Closing the top of a cleaning robot's inner frame is the job here: the piece ties the two frame sides together, keeps two water tanks down and carries what sits above. It comes off to get the tanks out. Datum: x forward, y left, z up.

- Frame sides face inward at y ±200, with screw holes for M4 at x −110 and 30, z 850.
- Tank tops at z 850, give or take 4 mm; foam pads above them need a flat face near z 863.
- Tank necks pass up: 118 × 256 mm, corners 30, at (−144, 19); and 110 mm round at (18, 0).
- Threads for four M4 posts at (−65, ±131) and (97, ±131); they carry a hood with rounded corners, which fits closely round the frame.
- Handle brackets with M5 threads at x −195, −125 and 20, y ±177; push 150 N along x, 70 mm above.
- Funnel screws of 4.2 mm at (18 ± 45, ±62).
- Rear cover: M4 threads at x −232, y ±80, z 850.
- Cables pass at (132, 150).
- 1,500 a year.

Nearly everything asked is a hole at a given place, which a laser cuts in one setting. I use 1.9 mm S235, folded and powder coated.

The top face lies at z 865, so its underside meets the pads at 863. Two flanges turn down 24 mm just inside the frame sides. They hold pressed-in M4 nuts, so the plate can be unscrewed from outside and lifted off. A third flange at the rear takes the cover.

Both neck openings are 3.5 mm larger all round, since moulded tanks don't sit exactly. The large one removes much of the rear half, and the rear flange stiffens what is left.

The handle's push of 150 N at 70 mm is 10.5 N m. Over screws 215 mm apart that is about 50 N, so stiffness matters here and strength doesn't. The cable hole is 20 mm, for a sealing grommet. Large 55 mm corners keep the plate inside the rounded hood.

The model, in FreeCAD:

```python
"""Top plate."""

import FreeCAD as App
import Part
from FreeCAD import Vector

SIDES = (1, -1)  # left, right
FAR = 400
CLEAR = {3: 3.4, 4: 4.5, 5: 5.5, 6: 6.6, 8: 9}  # ISO 273 clearance holes
CLINCH = {3: 4.2, 4: 5.4, 6: 8.7}  # holes of self-clinching nuts and standoffs
REAR_WELL_Y, REAR_WELL_Z = 80, (385, 850)
HOOD_POSTS = [(-65, 131), (97, 131)]
COLLAR_Y = (163, 198)
SHEET = 1.9
FRAME_Y = 202
INSIDE_Y = FRAME_Y - SHEET
TOP_Z = 865
FLANGE = 24
TOP_X = (-232, 160)
TOP_FLANGE_X = (-135, 50)
TOP_SCREWS = (-110, 30)
TOP_REAR, TOP_SCREW_Z = TOP_X[0], TOP_Z - 15
GROMMET_HOLE = 20
TOP_PASSAGE = (132, 150)
EAR_SCREWS = (-195, -125, 20)
RECOVERY_X = -147
FRESH_X = 18
RECOVERY_NECK = (118, 256, 30)
NECK_AT = (3, 19)
FRESH_NECK = 110
FUNNEL_BOLTS = (90, 124)


def folded(corners, t, span):
    """Sheet bent to the left along the corners, with its metal on their left and inside radii of t; span is the vector of its width, pointing at the viewer."""
    lefts = [span.cross(b - a).normalize() for a, b in zip(corners, corners[1:])]
    pairs = list(zip([lefts[0], *lefts], [*lefts, lefts[-1]]))
    inner = [corner + (a + b) * (t / (1 + a.dot(b))) for corner, (a, b) in zip(corners, pairs)]
    section = Part.makePolygon([*corners, *inner[::-1], corners[0]])
    sheet = Part.Face(section).extrude(span)
    for bends, radius in ((inner[1:-1], t), (corners[1:-1], 2 * t)):
        middles = [bend + span * 0.5 for bend in bends]
        edges = [e for e in sheet.Edges if any(e.CenterOfMass.distanceToPoint(m) < 0.01 for m in middles)]
        sheet = sheet.makeFillet(radius, edges)
    return sheet


def channel(half, web_z, tip_z, t, span):
    """A channel along x: the outside of its web at web_z, its legs reaching down to tip_z."""
    corners = [(half, tip_z), (half, web_z), (-half, web_z), (-half, tip_z)]
    return folded([Vector(span[0], y, z) for y, z in corners], t, Vector(span[1] - span[0], 0, 0))


def pattern(centre, pitch):
    """Four holes round a centre."""
    return [(centre[0] + a * pitch[0] / 2, centre[1] + b * pitch[1] / 2) for a in SIDES for b in SIDES]


def both(*points):
    """Points of the left side, then their mirror images."""
    return [(x, side * y) for side in SIDES for x, y in points]


def holes(d, starts, depth):
    """Round holes of one diameter; depth is a vector from their starts."""
    return [Part.makeCylinder(d / 2, depth.Length, Vector(*start), depth) for start in starts]


def rounded_sheet(centre, length, width, radius):
    """A flat rectangle with round corners, as thick as the sheet, below TOP_Z."""
    corner = Vector(centre[0] - length / 2, centre[1] - width / 2, TOP_Z - SHEET)
    box = Part.makeBox(length, width, SHEET, corner)
    return box.makeFillet(radius, [e for e in box.Edges if e.BoundBox.ZLength > SHEET / 2])


TOP_HOLES = [(x, TOP_SCREW_Z) for x in TOP_SCREWS]
FUNNEL_HOLES = pattern((FRESH_X, 0), FUNNEL_BOLTS)
EAR_HOLES = [(x, COLLAR_Y[0] + 14) for x in EAR_SCREWS]


def rear_flange(x, z, well_z):
    """The turned-down rear edge that the rear cover is screwed to."""
    width = 2 * REAR_WELL_Y + 30
    corners = [(x + FLANGE, z), (x, z), (x, z - FLANGE)]
    flange = folded([Vector(a, width / 2, b) for a, b in corners], SHEET, Vector(0, -width, 0))
    return flange.cut(holes(CLINCH[4], [(0, side * REAR_WELL_Y, well_z) for side in SIDES], Vector(-FAR, 0, 0)))


length, width, radius = RECOVERY_NECK
plate = rounded_sheet((sum(TOP_X) / 2 + 3, 0), TOP_X[1] - TOP_X[0] - 6, 2 * INSIDE_Y - 12, 55)
plate = plate.fuse([
    channel(INSIDE_Y, TOP_Z, TOP_Z - FLANGE, SHEET, TOP_FLANGE_X),
    rear_flange(TOP_REAR, TOP_Z, REAR_WELL_Z[1]),
]).removeSplitter()

cuts = [rounded_sheet((RECOVERY_X + NECK_AT[0], NECK_AT[1]), length + 7, width + 7, radius + 3.5)]
sets = [
    (FRESH_NECK + 7, [(FRESH_X, 0)]),
    (CLINCH[4], both(*HOOD_POSTS)),
    (GROMMET_HOLE, [TOP_PASSAGE]),
    (CLEAR[5], both(*EAR_HOLES)),
    (CLEAR[4], FUNNEL_HOLES),
]
for d, centres in sets:
    cuts += holes(d, [(x, y, TOP_Z) for x, y in centres], Vector(0, 0, -SHEET))
cuts += holes(CLINCH[4], [(x, -FAR, z) for x, z in TOP_HOLES], Vector(0, 2 * FAR, 0))

result = plate.cut(cuts).removeSplitter()
Part.show(result)
```
